Lower half of a toy crawler's steered front axle case. Datum: middle of the axle shaft; x rearward, y along the shaft, z up. The seam is at z = 0.
- Bushes: 6 mm, y ±22.5 to ±25; 9 mm flanges outside.
- Motor: 20.1 mm, 15.1 over flats in x; axis x 16, y −12 to 13. Its two 1.1 mm leads go out to the rear at y −19.5, z 0.
- Gears: 26.7 mm on the shaft, y 18.8 to 21.8, and 14.7 mm, y 6.2 to 12; 12.7 mm on a 2 mm pin at x −9.5, y 3.3 to 17.3.
- Kingpins: 4 mm, y ±41, down to z −15; knuckles down to −11.8.
- Link balls: 5.4 mm at (20.5, ±31.5, 5), necks leaving toward (54, ±19, 20.5).
- Tie bar: 7.6 x 2.2 at x −23.8, z 0; stop ribs at y ±25.2, travel 7.2 each way; spring 5 x 18 at its middle.
- Screws: 2.6 mm at (−11.5, ±26.8), (27.8, ±10).

Keep above z −20. Loads: 3.5 N axle weight, 6 N at the stops. Gritty ground. 100,000 yearly.

Everything in this axle lies on or near z = 0, so the half can be a tray into which shaft, pin and motor drop from above. I mould it in ABS, with walls of about 1.5 mm.

The large gear sets the depth. Its tip reaches 13.35 mm, the room 13.9 mm and the flat underside 15.3 mm, well above the −20 limit. Ribs locate the motor's ends.

Arms reach out to yokes with 4.3 mm kingpin holes. Posts rise to z = 5 and hold the lower halves of the link balls' sockets. In front, a bumper carries the tie bar in a groove; its ends at y = ±18 stop the bar after 7.2 mm. The spring lies on a rib between two pockets, and each end of the bumper has a pocket too. The guard's round belly runs on under them. Flat floors, 7.5 mm deep in the spring's front pocket and 6.5 mm in the end ones, would leave 4.2 and 5.4 mm of ABS below them. Beside 1.5 mm walls that would sink and cool slowly. So the floors of these pockets and of the slot behind the guard's lip follow the belly 1.5 mm inside its surface, out to y = ±14. From there to ±16.5 the end pockets are 6.5 mm deep, which leaves 1.5 mm to the bumper's own underside. The end pockets and the spring's rear one run back to x = −17.9, which leaves a wall of 1.5 mm between them and the gears' room; if they ended at −19.5, it would be 3.1 mm. The guard is ribbed and stands ahead of the bumper.

Screw lugs are 4 mm high. The front two are counterbored to 4.35 mm, to take locating spigots on the upper half.

The part in CadQuery (millimetres):

```python
"""Front lower housing."""

import math
import cadquery as cq

DRAFT = 0.6  # degrees, on moulded walls
WALL = 1.5
PLAY = 0.3  # on the diameter, where one moulding turns in another
LEAD_D = 1.1
SIDES = (-1, 1)
CLEAR_L = 2.9
BOSS_L = 5.6
AXLE_X, AXLE_Z = 87.5, 40.5
CASE_Y = 24  # half width of a gear case
CASE_R, CASE_TOP = 17.9, 15.3  # its end drums, and their flat
CASE_LOW = 9  # height between the drums
DRUM_Y = 16.9
CASE_SCREWS = [(x, side * y) for x, y in ((-11.5, 26.8), (27.8, 10)) for side in SIDES]
CASE_LUG = 4  # height of the lower half's screw lugs
DOWEL_D, DOWEL_H, DOWEL_PLAY, DOWEL_LUG = 4.2, 1, 0.15, 6.4  # hollow dowels round the screws locate the halves of each gear case
LEAD_Y = -19.5  # where the drive motor's leads leave the case
BUSH_Y = 25
BUSH_D = 6
BUSH_FLANGE_D = 9
BUMPER_X = -29.5
BUMPER_Y = 18
BUMPER_LOW = -8
GUARD_X, GUARD_Y, GUARD_R, GUARD_TOP, GUARD_RIBS = -35.5, 15.5, 13.5, 6, 12
MOTOR_D = 20.1
MOTOR_FLATS = 15.1
MOTOR_L = 25
MOTOR_BOSS_D = 6.1
MODULE = 0.5
PINION_Z = 12
FIRST_Z = (52, 14)
SECOND_Z = (24, 10)
MOTOR_X, MOTOR_FACE = MODULE * (PINION_Z + FIRST_Z[0]) / 2, 13
SECOND_X = -MODULE * (FIRST_Z[1] + SECOND_Z[0]) / 2
FIRST_Y = (12.3, 18.8, 21.8, 22.3)  # pinion, wheel and hub along the shaft
SECOND_Y = (5.5, 12.6, 15.3, 15.6)
FINAL_Y = (6.2, 12)
GEAR_PIN_D, DRIVE_PIN_Y, DRIVE_PIN_L = 2, 3.3, 14
KINGPIN_Y = 41
KINGPIN_D = 4
YOKE_Z, YOKE_W, NECK_Y = 12, 9.2, 33.5
TIE_X = -23.8
TIE_W = 7.6
TIE_T = 2.2
CENTRING_D = 5
CENTRING_L = 18
LINK_BALL = 5.4
SOCKET_OUT = 8.2
LINK_SLOT = 3.6
SOCKET_D = LINK_BALL + PLAY
TUB_BALL_X, TUB_BALL_Y, TUB_BALL_Z = 33.5, 19, 61
LOWER_BALL = (20.5, 31.5, 5)
LOWER_TUB_BALL = (AXLE_X - TUB_BALL_X, TUB_BALL_Y, TUB_BALL_Z - AXLE_Z)


def drafted(outline, z0, z1, draft=DRAFT):
    """Extrudes an outline from z0 to z1. It narrows toward z1."""
    solid = cq.Workplane("XY").placeSketch(outline).extrude(abs(z1 - z0), taper=draft)
    if z1 < z0:
        solid = solid.mirror("XY")
    return solid.translate((0, 0, z0))


def pad(x, y, z0, z1, radius=0, draft=DRAFT):
    """A drafted block between two x and two y."""
    (x0, x1), (y0, y1) = sorted(x), sorted(y)
    outline = cq.Sketch().rect(x1 - x0, y1 - y0)
    if radius:
        outline = outline.vertices().fillet(radius)
    return drafted(outline, z0, z1, draft).translate(((x0 + x1) / 2, (y0 + y1) / 2, 0))


def rod(start, end, d, draft=0):
    """A round bar or hole. With draft it narrows toward its end."""
    start = cq.Vector(*start)
    run = cq.Vector(*end) - start
    if draft:
        less = run.Length * math.tan(math.radians(draft))
        return cq.Workplane(obj=cq.Solid.makeCone(d / 2, d / 2 - less, run.Length, start, run))
    return cq.Workplane(obj=cq.Solid.makeCylinder(d / 2, run.Length, start, run))


def boss(x, y, d, z0, z1, draft=DRAFT):
    return rod((x, y, z0), (x, y, z1), d, draft)


def hole(x, y, d, z0, z1, draft=0):
    return rod((x, y, z0), (x, y, z1), d, draft)


def ball(at, d):
    return cq.Workplane("XY").sphere(d / 2).rotate((0, 0, 0), (0, 0, 1), 37).translate(at)


def across(outline, y0, y1):
    """Extrudes an (x, z) outline above z = 0 from y0 to y1. Both ends lean in by the draft."""
    y0, y1 = sorted((y0, y1))
    top = 20
    lean = top * math.tan(math.radians(DRAFT))
    prism = cq.Workplane("XZ", origin=(0, y0 - 1, 0)).placeSketch(outline).extrude(-(y1 - y0 + 2))
    ends = (
        cq.Workplane("YZ")
        .polyline([(y0, 0), (y1, 0), (y1 - lean, top), (y0 + lean, top)])
        .close()
        .extrude(40, both=True)
    )
    return prism.intersect(ends)


def flanks(x0, x1, top):
    """The closed corner points of an (x, z) outline with drafted sides."""
    lean = top * math.tan(math.radians(DRAFT))
    return [(x0, 0), (x1, 0), (x1 - lean, top), (x0 + lean, top), (x0, 0)]


def arch(x0, x1, top, radius=0):
    """An (x, z) outline with drafted sides and round shoulders."""
    outline = cq.Sketch().polygon(flanks(x0, x1, top))
    if radius:
        outline = outline.vertices(">Y").fillet(radius)
    return outline


def vault(x, radius, half=None, top=None):
    """Half a disc, with drafted flats at its sides or a flat on top."""
    half = half or radius + 1
    return (
        cq.Sketch()
        .push([(x, 0)])
        .circle(radius)
        .reset()
        .polygon(flanks(x - half, x + half, top or radius + 1), mode="i")
    )


def link_slot(at, toward, z0, z1, reach=6):
    """The mouth of a ball socket, in which the link's neck swings."""
    heading = math.degrees(math.atan2(toward[1] - at[1], toward[0] - at[0]))
    mouth = cq.Sketch().polygon([
        (0.8, -LINK_SLOT / 2),
        (reach, -LINK_SLOT / 2 - 0.8),
        (reach, LINK_SLOT / 2 + 0.8),
        (0.8, LINK_SLOT / 2),
        (0.8, -LINK_SLOT / 2),
    ])
    return drafted(mouth, z0, z1).rotate((0, 0, 0), (0, 0, 1), heading).translate((at[0], at[1], 0))


def sided(point, side):
    return (point[0], side * point[1], *point[2:])


def yoke_gap(side):
    """The room under a yoke, in which the knuckle turns."""
    return pad((-7, 7), (side * (NECK_Y - 0.6), side * (KINGPIN_Y + 5)), 0, YOKE_Z)


def yoke(side):
    r, half = (YOKE_W - 0.5) / 2, (KINGPIN_Y - NECK_Y + 4) / 2
    return (
        cq.Workplane("XY", origin=(0, side * (KINGPIN_Y + NECK_Y - 4) / 2, YOKE_Z))
        .moveTo(r, -half)
        .lineTo(r, half)
        .threePointArc((0, half + r), (-r, half))
        .lineTo(-r, -half)
        .threePointArc((0, -half - r), (r, -half))
        .close()
        .extrude(CASE_TOP - YOKE_Z, taper=DRAFT)
    )


def case_skin():
    """The outside that both halves of a housing share, above its seam."""
    skin = across(arch(-CASE_R, MOTOR_X, CASE_LOW, 3), -CASE_Y + 0.5, CASE_Y - 0.5)
    skin = skin.union(across(vault(MOTOR_X, MOTOR_D / 2 + 1.7, MOTOR_FLATS / 2 + 1.75), -CASE_Y, CASE_Y))
    for side in SIDES:
        skin = (
            skin.union(across(vault(0, CASE_R - 0.1, top=CASE_TOP), side * DRUM_Y, side * CASE_Y))
            .union(across(vault(0, 6.6), side * (CASE_Y - 1), side * NECK_Y))
            .union(pad((-YOKE_W / 2, YOKE_W / 2), (side * (CASE_Y - 1), side * (NECK_Y - 0.2)), 0, CASE_TOP))
            .union(yoke(side))
            .cut(yoke_gap(side))
        )
    return skin


def case_rooms(half):
    """Cuts the rooms and seats of motor, gears and shaft."""
    inner, bulkhead = CASE_Y - WALL, (MOTOR_FACE + 0.15, MOTOR_FACE + 1.6)
    cradle, back = vault(MOTOR_X, MOTOR_D / 2 + 0.1, MOTOR_FLATS / 2 + 0.15), MOTOR_FACE - MOTOR_L - 0.2
    bay = arch(WALL - CASE_R, MOTOR_X - 5, CASE_LOW - 1.2, 2)
    half = (
        half.cut(across(bay, SECOND_Y[0] - 0.2, SECOND_Y[3] + 0.2))
        .cut(across(bay, -DRUM_Y - 2, DRIVE_PIN_Y - 1.2))
        .cut(across(arch(-5.5, MOTOR_X - 5, CASE_LOW - 1.4), 0, FINAL_Y[1]))
        .cut(across(cradle, back, bulkhead[0]))
        .cut(across(vault(MOTOR_X, MOTOR_D / 2 - 0.5, 4), back - 2, back + 1))  # between the stops behind the motor
        .cut(across(cradle, -inner, back - 1.6))
        .cut(across(cradle, bulkhead[1], inner))
    )
    for side in SIDES:
        half = (
            half.cut(across(vault(0, CASE_R - WALL - 0.1, top=CASE_TOP - 1.4), side * (DRUM_Y + WALL), side * inner))
            .cut(rod((0, side * (inner - 1), 0), (0, side * (BUSH_Y + 1), 0), BUSH_D))
            .cut(rod((0, side * BUSH_Y, 0), (0, side * (NECK_Y + 1), 0), BUSH_FLANGE_D + 0.4))
            .cut(pad((-3, 3), (side * (BUSH_Y + 0.5), side * (NECK_Y - 2)), 0, CASE_TOP - WALL))
        )
    half = (
        half.cut(rod((MOTOR_X, MOTOR_FACE, 0), (MOTOR_X, inner - 1, 0), MOTOR_BOSS_D + 0.1))
        .cut(rod((0, FIRST_Y[0], 0), (0, inner - 1, 0), MODULE * (FIRST_Z[1] + 4)))
        .cut(rod((SECOND_X, DRIVE_PIN_Y - 0.1, 0), (SECOND_X, DRIVE_PIN_Y + DRIVE_PIN_L + 0.1, 0), GEAR_PIN_D))
        .cut(pad((MOTOR_X + 5, MOTOR_X + 11), (LEAD_Y - 1.6, LEAD_Y + 1.6), 0, LEAD_D / 2, draft=0))  # the halves grip the leads
        .cut(pad((TIE_X - TIE_W / 2 - 0.3, -CASE_R - 0.4), (-BUMPER_Y - 1, BUMPER_Y + 1), 0, TIE_T / 2 + 0.2, draft=0))
    )
    for side in SIDES:
        half = half.cut(hole(0, side * KINGPIN_Y, KINGPIN_D + PLAY, YOKE_Z, CASE_TOP))
    return half


def post_plan(side, start):
    """The outline of the arm that carries a lower link's socket."""
    x, y, _ = LOWER_BALL
    return cq.Sketch().push([(x, side * (start + y) / 2)]).rect(4.4, y - start)


def screw_lugs(skin, height):
    for x, y in CASE_SCREWS:
        skin = skin.union(boss(x, y, DOWEL_LUG if x < 0 else BOSS_L + 0.2, 0, height))
        if x < 0:
            skin = skin.union(pad((x - 1.5, x + 1.5), (y, math.copysign(CASE_Y - 1, y)), 0, height - 0.3))
        else:
            skin = skin.union(pad((x, x - 4), (y - 1.5, y + 1.5), 0, min(height - 0.3, 4.5)))
    return skin


def guard_outline(inset):
    """The front guard, seen from the side, upside down."""
    return (
        cq.Sketch()
        .push([(GUARD_X + GUARD_R, 0)])
        .circle(GUARD_R - inset)
        .reset()
        .polygon(flanks(GUARD_X - 1, -CASE_R + 0.5 + inset / 2, GUARD_R + 1), mode="i")
    )


def bumper_pocket(x, y):
    """A pocket between two x and two y, kept a wall's thickness inside the guard's belly and the bumper."""
    return (
        across(guard_outline(1.6 + WALL), WALL - GUARD_Y, GUARD_Y - WALL)
        .union(pad((BUMPER_X + WALL, 1 - CASE_R), (WALL - BUMPER_Y, BUMPER_Y - WALL), 0, -BUMPER_LOW - WALL))
        .intersect(pad(x, y, 0, GUARD_R))
    )


def lower_skin():
    """The outside, drawn upside down: +z points down until make_lower_housing mirrors it."""
    skin = screw_lugs(case_skin(), CASE_LUG)
    for side in SIDES:
        x, y, z = sided(LOWER_BALL, side)
        for end, start in ((7, CASE_Y - 1), (-z, CASE_Y + 0.2)):
            skin = skin.union(boss(x, y, SOCKET_OUT + 0.1, 0, end))
            skin = skin.union(drafted(post_plan(side, start), 0, end))
        skin = skin.cut(hole(x, y, 5, 7, SOCKET_D / 2 + WALL - z, DRAFT))
    skin = (
        skin.union(pad((BUMPER_X, 2 - CASE_R), (-BUMPER_Y, BUMPER_Y), 0, -BUMPER_LOW, 1.8))
        .union(across(guard_outline(1.6), -GUARD_Y, GUARD_Y))
        .union(pad((GUARD_X + 1.6, GUARD_X + 3.4), (-GUARD_Y, GUARD_Y), 0, -GUARD_TOP))  # its lip stands above the seam
    )
    for k in range(GUARD_RIBS):
        y = (k - (GUARD_RIBS - 1) / 2) * (2 * GUARD_Y - 1.8) / (GUARD_RIBS - 1)
        skin = skin.union(across(guard_outline(0), y - 0.7, y + 0.7))
        skin = skin.union(pad((GUARD_X, GUARD_X + 2.5), (y - 0.7, y + 0.7), 0, 0.4 - GUARD_TOP))
    return skin


def make_lower_housing():
    half = case_rooms(lower_skin())
    for side in SIDES:
        x, y, z = sided(LOWER_BALL, side)
        half = half.cut(ball((x, y, -z), SOCKET_D))
        half = half.cut(link_slot((x, y), sided(LOWER_TUB_BALL, side), -z, 2.6 - z))
    for sx, sy in CASE_SCREWS:
        half = half.cut(hole(sx, sy, CLEAR_L, 0, CASE_LUG, DRAFT))
        if sx < 0:
            half = half.cut(hole(sx, sy, DOWEL_D + DOWEL_PLAY, 0, DOWEL_H + 0.2))
    # the centring spring lies on a rib between two pockets
    half = half.cut(
        pad(
            (TIE_X - CENTRING_D / 2 - 0.2, TIE_X + CENTRING_D / 2 + 1.5),
            (-CENTRING_L / 2, CENTRING_L / 2),
            0,
            CENTRING_D / 2 + 0.3,
            draft=0,
        )
    )
    for x in ((TIE_X - 4.1, TIE_X - 0.2), (TIE_X + 1.3, -CASE_R)):
        half = half.cut(bumper_pocket(x, (-CENTRING_L / 2, CENTRING_L / 2)))
    half = half.cut(bumper_pocket((GUARD_X + 3.6, BUMPER_X), (-GUARD_Y, GUARD_Y)))  # the slot behind the guard's lip
    for side in SIDES:
        half = half.cut(bumper_pocket((TIE_X - 4.1, -CASE_R), (side * (CENTRING_L / 2 + WALL), side * BUMPER_Y)))
    return half.mirror("XY")


result = make_lower_housing()
```
